Inside the rubber suction pad of a kitchen juicer, this part spreads the pull of a central stem over the pad's middle, so that the rubber lifts as one piece and doesn't tear away. The stem's foot, 20 × 1.9 mm, is joined to the centre of its upper face and pulls up with as much as 360 N. The pad's middle is 64 mm across and 4.5 mm thick and must enclose the part on both faces and round its edge; water can creep in along the stem, and 100,000 are wanted a year.

A flat S355 blank does this job: one stroke of a compound die cuts the outline and holes. It is zinc plated against water once the stem is welded on.

The disc is 60 mm across and 1.9 mm thick, which leaves 2 mm of rubber round the edge and 1.3 mm on each face if centred. Even if all 360 N hung at the rim, the bending moment across a diameter would be 180 × 19.1 = 3,440 N mm. Through two of the holes, over 48 × 1.9² / 6 = 29 mm³, that is 119 MPa on average, far below the 355 MPa yield.

Four 6 mm holes on a 44 mm circle let the rubber join through the steel, so the hold doesn't rest on adhesion alone. They leave 5 mm of metal to the rim.

The model, in OpenSCAD:

```openscad
// Lifter disc.

$fn = 96;

lifter_r = 30;
lifter_t = 1.9;
lifter_z = 3.8;
key_hole_d = 6;  // the rubber keys through them
key_holes = 4;
key_hole_r = 22;

eps = 0.01;

module disc() {
    difference() {
        cylinder(r = lifter_r, h = lifter_t);
        for (i = [0 : key_holes - 1])
            rotate([0, 0, 45 + i * 360 / key_holes])
                translate([key_hole_r, 0, -eps])
                    cylinder(d = key_hole_d, h = lifter_t + 2 * eps);
    }
}

translate([0, 0, lifter_z])
    disc();
```
